A wooden automaton's millstone is built from two discs, and this is the lower one, which takes the drive; 20,000 are needed a year. It sits on a 2 mm steel shaft, knurled at this seat, and rests on a 4 mm shoulder that holds it 0.8 mm above a table 62 mm across. A crank peg stands 13 mm from the axis; its tenon is 3.5 mm along the crank circle, 2.5 mm radially and 2 mm deep, and its shoulder rests on the disc's top face. The motor can stall at 0.04 N m, which is 3.1 N at the peg.

The disc carries torque from a thin shaft to a peg, and has to look like a millstone. It is laser-cut from 2.5 mm plywood, 47 mm across, so that a rim of the table shows around it.

The centre hole is 1.9 mm and grips the 2 mm shaft, with the knurl biting into the wood. At stall the hole's wall carries 40 N mm / 1 mm = 40 N over 15.7 mm², or 2.5 MPa. This is the hardest-worked place, and it needs a test.

The peg's slot is 3.4 x 2.5 mm with the long side along the crank circle. The 3.5 mm tenon is therefore gripped by 0.1 mm in the direction in which the motor pushes. The sheet is 0.5 mm thicker than the tenon is deep, so the peg can't touch the table.

CAD program (build123d, mm):

```python
"""Lower stone."""

from build123d import *

PLY = 2.5
SLOT_W = PLY  # passes the thickest sheet of the lot, which is sanded to +0 -0.1; no grip depends on it
TIGHT = 0.1  # every slot and notch is this much shorter than its tab is wide, so that cut edge grips cut edge
GRIP_D = 1.9
STONE_D = 47
CRANK_R = 13
PEG_W = 3.5


def slot(length, rotation=0):
    """Cuts the slot for a tab of that width."""
    Rectangle(length - TIGHT, SLOT_W, rotation=rotation, mode=Mode.SUBTRACT)


hole = GRIP_D
tenon = PEG_W

with BuildPart() as disc:
    with BuildSketch():
        Circle(STONE_D / 2)
        Circle(hole / 2, mode=Mode.SUBTRACT)
        with Locations((CRANK_R, 0)):
            slot(tenon, rotation=90)
    extrude(amount=PLY)

result = disc.part
```
